We need the inner half of the bone in a toy robot's leg, running from hip to knee. One shape must serve both legs, turned half round about the vertical: 120,000 a year.

The origin is the hip axis in the leg's middle plane; this half lies at negative x and closes on the outer half at x = 0. A fixed journal of 10 mm enters along the hip axis, and its 9 mm end runs in a second bearing in the outer half, at x 3.6 to 6.6; the pelvis's face is at x -13.4. The knee axis is at z -53. There the boot's trunnion, 12.9 across, enters between boot cheeks at x ±9.9, in a space 22.3 across. A spring ring lies on each axis: 17.4 outside, 6 wide, with a 2.4 key reaching 10.5 from the axis. It needs 0.5 all round to flex, and its key takes 0.25 N m. Boot ribs about 14 below the knee axis stop the knee against flanks at y ±3.6, with 1.4 N m. The thigh shell's screw column, 7.6 across, passes at z -28.5. Two motor leads run down inside the outer half to the boot.

Hip block, stem and knee barrel are one ABS moulding with 1.6 walls (3.2 round the hip's pocket, which sets the cooling time), alike front and back, so that one mould serves both legs.

The journal runs in a boss with a bore of 10.15, about 7 long. Alone, with its draft, that would let the leg tilt 1.7° either way; the journal's second bearing, in the outer half, brings this down to about 0.6°. The trunnion turns in the barrel's side wall with the same 0.15 of play.

Each spring ring lies in a round pocket of 18.6, which leaves 0.6 all round. A keyway 2.6 wide takes its key. Both keyways point into the stem, where there is room.

The leads need a way out below the knee, and the boot needs a stop. One rectangular duct does both: 7.2 wide, it reaches 15 below the knee axis. The leads leave through the outer half of it; in this half the wall of the ring's pocket closes the top of the duct. The 1.4 N m makes about 100 N on its flank, shared with the outer half.

Two screws at y ±15.5 close the frame, well outside the hip's pocket. A 7.9 hole passes the thigh's column.

The part in build123d (millimetres):

```python
"""Leg frame inner."""

import math
from functools import cache
from typing import NamedTuple
from build123d import *

HIP_Z = 150
KNEE_Z = 97
THIGH = HIP_Z - KNEE_Z
CLICK = 22.5                         # from flute to flute of the hip and knee detents
HIP = (-CLICK, CLICK)
WALL = 1.6
RIB = 1.2
DRAFT = 1
PLAY = 0.1                           # a side, between mouldings that locate each other
LEAD_IN, BEARING_PLAY = 0.3, 0.15    # the chamfer at a bore's mouth; on the diameter, at hip and knee
FAR = 40                             # bosses and ribs run this far, and end in the wall
HIP_BLOCK = [(-20.3, -16, 0), (20.3, -16, 0), (20.3, 8.7, 3), (0, 15.7, 14), (-20.3, 8.7, 3)]
HIP_HALF, HIP_BOTTOM = 10, -12.3
HIP_DRUMS = {1: (23, 12.8), -1: (25, 13.3)}  # outer cap and inner drum: diameter, reach from the leg's centre
HIP_SHIELDS, HIP_SHIELD_Z, HIP_SHIELD_TOP = [(8.8, 0.4), (5.7, 0.85)], -1, 6      # U-shaped steps on the block's two faces: radius, height
HIP_BUTTON = (3, 1.3)                # and the round one on them
STEM_HALF, STEM_DEPTH, KNEE_BARREL = 9.7, 9, 22
DUCT_HALF, DUCT_REACH = 3.6, 15      # the knee's wire duct is also its stop lug
HIP_JOURNAL = 10
HIP_PILOT = 9
LEAD_SLOT = 2.6
HIP_LUG = (10, 30, 3.3)              # the journal's stop lug: radius, half angle, reach into the outer half
FLUTED_D = 12.8
DETENT_WIDTH = 6
DETENT_KEY = 2.4
DETENT_POCKET = 18.6


def spot(axis, u, v, h):
    """The point at h along an axis, with u and v on the other two."""
    return Vector({"x": (h, u, v), "y": (u, h, v), "z": (u, v, h)}[axis])


def polar(r, angle):
    return r * math.cos(math.radians(angle)), r * math.sin(math.radians(angle))


def lean(length, angle=DRAFT):
    return abs(length) * math.tan(math.radians(angle))


def oblong(u0, u1, v0, v1, r=0):
    return [(u0, v0, r), (u1, v0, r), (u1, v1, r), (u0, v1, r)]


def outline(axis, corners, h, inset=0):
    """A closed wire at h through corners (u, v, radius), anticlockwise, drawn in by inset."""
    points, ends = [Vector(u, v) for u, v, _ in corners], []
    for k, (p, (_, _, r)) in enumerate(zip(points, corners)):
        a, b = (p - points[k - 1]).normalized(), (points[(k + 1) % len(points)] - p).normalized()
        turn = math.atan2(a.cross(b).Z, a.dot(b))
        inward = Vector(-a.Y - b.Y, a.X + b.X).normalized()
        p += inward * (inset / math.cos(turn / 2))
        r = math.copysign(max(r - inset * math.copysign(1, turn), 0.2), turn) if r else 0
        reach = r * math.tan(turn / 2)
        ends.append([spot(axis, q.X, q.Y, h) for q in (p - a * reach, p + inward * (r / math.cos(turn / 2) - r), p + b * reach)])
    edges = []
    for this, following in zip(ends, ends[1:] + ends[:1]):
        if (this[0] - this[2]).length > 1e-6:
            edges.append(Edge.make_three_point_arc(*this))
        if (this[2] - following[0]).length > 1e-6:
            edges.append(Edge.make_line(this[2], following[0]))
    return Wire(edges)


def stack(axis, corners, layers):
    """One outline lofted through layers (h, inset)."""
    return Solid.make_loft([outline(axis, corners, h, inset) for h, inset in layers], ruled=True)


def prism(axis, corners, h0, h1, draft=DRAFT, inset=0):
    """An outline drawn from h0 to h1; it narrows by draft, or widens if that is negative."""
    return stack(axis, corners, [(h0, inset), (h1, inset + lean(h1 - h0, draft))])


def turned(axis, u, v, profile):
    """A profile of (radius, h) revolved about a line along the axis."""
    face = Face(Wire.make_polygon([spot(axis, u + r, v, h) for r, h in profile]))
    return Solid.revolve(face, 360, Axis(spot(axis, u, v, 0), spot(axis, 0, 0, 1)))


def post(axis, u, v, d, h0, h1, draft=0.6):
    """A round boss or hole of diameter d at h0; it narrows toward h1 by draft, or widens if that is negative."""
    return turned(axis, u, v, [(0, h0), (d / 2, h0), (d / 2 - lean(h1 - h0, draft), h1), (0, h1)])


def beyond(axis, side, h=0):
    """All that lies past h on that side."""
    return prism(axis, oblong(-200, 200, -200, 200), h, h + side * 200, 0)


def joined(first, *others):
    return first.fuse(*others)


def strip(a, b, width, r=0):
    """Corners of a bar from a to b."""
    way = (Vector(*b) - Vector(*a)).normalized()
    across, over = Vector(-way.Y, way.X) * (width / 2), way * r
    ends = Vector(*a) - over - across, Vector(*b) + over - across, Vector(*b) + over + across, Vector(*a) - over + across
    return [(p.X, p.Y, r) for p in ends]


def tube(axis, u, v, hole, d, h0, h1):
    """A hollow boss with its tip at h0; it thickens toward its root at h1."""
    return turned(axis, u, v, [(hole / 2, h0), (d / 2, h0), (d / 2 + lean(h1 - h0, 0.6), h1), (max(hole / 2 - lean(h1 - h0, 0.55), 0.3), h1)])


def bore(axis, u, v, d, mouth, end):
    """A plain hole with a lead-in at its mouth."""
    r, lead_in = d / 2, math.copysign(LEAD_IN, end - mouth)
    return turned(axis, u, v, [(0, mouth), (r + LEAD_IN, mouth), (r, mouth + lead_in), (r, end), (0, end)])


def rib(axis, corners, tip, side):
    """A rib from its tip out to the wall on that side."""
    return prism(axis, corners, tip, side * FAR, -0.6)


def cut(*tools):
    add(list(tools), mode=Mode.SUBTRACT)


def hollow(room, axis, side, fittings):
    """Hollows the part in hand, leaves the fittings standing in it, and trims it at the parting; fittings may reach across."""
    cut(room.cut(*fittings))
    cut(beyond(axis, -side))
    across = [f & beyond(axis, -side) for f in fittings if min(side * v.center().dot(spot(axis, 0, 0, 1)) for v in f.vertices()) < -0.01]
    if across:
        add(across)


class Screw(NamedTuple):
    """A tapping screw along an axis. Its head is on that side; boss and well meet at seat, or clamp what fills gap."""
    axis: str
    u: float
    v: float
    side: int
    d: float = 2.3
    length: float = 8
    seat: float = 0
    gap: float = 0
    floor: float = WALL
    spigot: float = 1
    pivot: float = 0      # the diameter of a boss that a joint turns on

    @property
    def boss_d(self):
        return self.pivot or round(2.1 * self.d, 1)

    @property
    def well_d(self):
        return round(2.1 * self.d + 0.1, 1)

    def at(self, h):
        return self.seat + self.side * h

    def boss(self):
        return tube(self.axis, self.u, self.v, round(0.78 * self.d, 1), self.boss_d, self.seat, -self.side * FAR)

    def well(self):
        """The tube that the screw is sunk in."""
        return post(self.axis, self.u, self.v, self.well_d + 2 * RIB, self.at(self.gap - self.spigot), self.at(FAR + 10), -0.6)

    def recess(self):
        """The room for head and shank, and the pilot that the boss's tip enters."""
        r, hole, head, pilot = self.well_d / 2, self.d / 2 + 0.15, self.at(self.gap + self.floor), self.boss_d / 2 + PLAY
        mouth = self.at(self.gap - self.spigot - 0.3)
        start = [(0, mouth), (pilot + 0.15, mouth), (pilot, self.seat), (hole, self.seat)] if self.spigot else [(0, mouth), (hole, mouth)]
        return turned(self.axis, self.u, self.v, [*start, (hole, head), (r, head), (r + lean(FAR + 10, 0.6), self.at(FAR + 10)), (0, self.at(FAR + 10))])

    def hole(self):
        return post(self.axis, self.u, self.v, self.d + 0.3, self.at(-0.5), self.at(self.gap + self.floor + 0.5), 0)

    def place(self, hand=1):
        at, way = spot(self.axis, self.u, self.v, self.at(self.gap + self.floor)), spot(self.axis, 0, 0, self.side)
        return Plane((hand * at.X, at.Y, at.Z), z_dir=(hand * way.X, way.Y, way.Z)).location


def fastening(screws, side):
    """The wells or bosses that these screws need in the half on that side."""
    return [s.well() if s.side == side else s.boss() for s in screws]


def recesses(screws, side):
    return [s.recess() for s in screws if s.side == side]


HIP_SCREWS = [Screw("x", s * 15.5, 1.5, -1, seat=-1) for s in (1, -1)]
THIGH_SCREW = Screw("x", 0, -28.5, -1, seat=2)


@cache
def leg_frame_body(side, inset=0):
    """Hip block, stem and knee barrel in one."""
    start, stem, half = -side * 0.5, side * (STEM_HALF - inset), HIP_HALF - inset
    keel = [(-HIP_HALF - 0.6, HIP_BOTTOM, 9.6), (HIP_HALF + 0.6, HIP_BOTTOM, 9.6), (HIP_HALF + 0.6, 20, 0), (-HIP_HALF - 0.6, 20, 0)]
    neck = HIP_BOTTOM + 0.2
    bone = [(-STEM_DEPTH, -THIGH, 0), (STEM_DEPTH, -THIGH, 0), (STEM_DEPTH, neck, 0), (13, neck, 0), (13, 0, 0), (-13, 0, 0), (-13, neck, 0), (-STEM_DEPTH, neck, 0)]
    drum, reach = HIP_DRUMS[side]
    cap = [(0, 7), (drum / 2 - inset, 7), (drum / 2 - 0.2 - inset, reach - 1 - inset * 0.7), (drum / 2 - 1.2 - inset * 0.7, reach - inset), (0, reach - inset)]
    block = stack("x", HIP_BLOCK, [(start, inset), (side * (half - 0.7), inset + 0.2), (side * half, inset + 0.9)]) & prism("y", keel, -25, 25, 0, inset)
    duct = prism("x", oblong(inset - DUCT_HALF, DUCT_HALF - inset, -THIGH - DUCT_REACH - bool(inset), -THIGH), start, side * (6 - inset))
    return joined(block, prism("x", bone, start, stem, inset=inset), post("x", 0, -THIGH, KNEE_BARREL - 2 * inset, start, stem, DRAFT), duct,
                  turned("x", 0, 0, [(r, side * h) for r, h in cap]))


def hip_badges(side):
    """The stepped shield on the block's front and back."""
    y = HIP_BLOCK[2][0]
    steps = [prism("y", [(-r, HIP_SHIELD_Z - r, r - 0.1), (r, HIP_SHIELD_Z - r, r - 0.1), (r, HIP_SHIELD_TOP, 1), (-r, HIP_SHIELD_TOP, 1)], y - 1, y + h, 8) for r, h in HIP_SHIELDS]
    steps.append(post("y", 0, HIP_SHIELD_Z, 2 * HIP_BUTTON[0], y, y + HIP_BUTTON[1], 8))
    back = joined(*steps).rotate(Axis.Z, -side * DRAFT) & beyond("x", side)
    return [back, back.mirror(Plane.XZ)]


def detent_seat(z, side, holds):
    """Ribs that a detent ring lies between and, in the half that holds it, its pocket and keyway."""
    tip = side * (DETENT_WIDTH + 2 * PLAY) if holds else 0
    ribs = [rib("x", strip((s * 7.2, z), (s * 10.2, z), RIB), tip, side) for s in (1, -1)]
    if not holds:
        return ribs
    way = 1 if z else -1
    keyway = prism("x", oblong(-DETENT_KEY / 2 - PLAY, DETENT_KEY / 2 + PLAY, z + way * 10.5 - 3, z + way * 10.5 + 3), -side, side * (DETENT_WIDTH + 0.4), 0.5)
    return [tube("x", 0, z, DETENT_POCKET, DETENT_POCKET + (2.2 if z else 6.4), 0, side * 14).cut(keyway), *ribs]


def trunnion_radius(h):
    """Of the boot's boss in the knee barrel, this far from the leg's middle."""
    return FLUTED_D / 2 - 0.03 + lean(h, 0.6)


def leg_frame(side):
    fittings = [*fastening(HIP_SCREWS, side), *detent_seat(-THIGH, side, side < 0)]
    if side < 0:
        fittings += [*detent_seat(0, side, True), post("x", 0, 0, HIP_JOURNAL + 3, -DETENT_WIDTH - 2 * PLAY, -FAR, -0.6)]
    else:
        face = 90 - HIP_LUG[1] - HIP[1] - 0.3      # two curved walls stop the journal's lug; the leads pass between them below
        arc = tube("x", 0, 0, 15, 2 * HIP_LUG[0] + 0.4, 0, 14) & prism("x", [(0, 0, 0), (*polar(30, -72), 0), (30, 0, 0), (*polar(30, face), 0)], -1, 15, -0.5)
        mouth, hole = HIP_LUG[2] + 0.3, HIP_PILOT + BEARING_PLAY + 0.05
        bearing = tube("x", 0, 0, hole, hole + 2 * RIB, mouth, 14).cut(bore("x", 0, 0, hole - 0.1, mouth, mouth + 1), prism("x", oblong(-LEAD_SLOT / 2, LEAD_SLOT / 2, -8, 0), 0, 15, 0.6))
        fittings += [arc, arc.mirror(Plane.XZ), bearing]
    reach = HIP_DRUMS[side][1]
    with BuildPart() as part:
        add(leg_frame_body(side))
        hollow(leg_frame_body(side, WALL), "x", side, fittings)
        add(hip_badges(side))
        with BuildSketch(Plane.YZ.offset(side * (STEM_HALF - WALL - 0.1))):
            with Locations((0, -THIGH)):
                Circle(trunnion_radius(STEM_HALF) + BEARING_PLAY / 2)                    # the knee's bearing
            with Locations((THIGH_SCREW.u, THIGH_SCREW.v)):
                Circle(2.7 if side > 0 else 3.95)                                        # the thigh's boss or well
        extrude(amount=side * (WALL + 0.2), mode=Mode.SUBTRACT)
        if side > 0:
            cut(turned("x", 0, 0, [(6.8, reach + 0.1), (7.1, reach - 0.5), (8.1, reach - 0.5), (8.4, reach + 0.1)]))
        else:
            cut(post("x", 0, 0, HIP_JOURNAL + BEARING_PLAY, -DETENT_WIDTH, -reach - 1, -0.5), *recesses(HIP_SCREWS, side))
    return part.part


@cache
def make_leg_frame_inner():
    return leg_frame(-1)


result = make_leg_frame_inner()
```
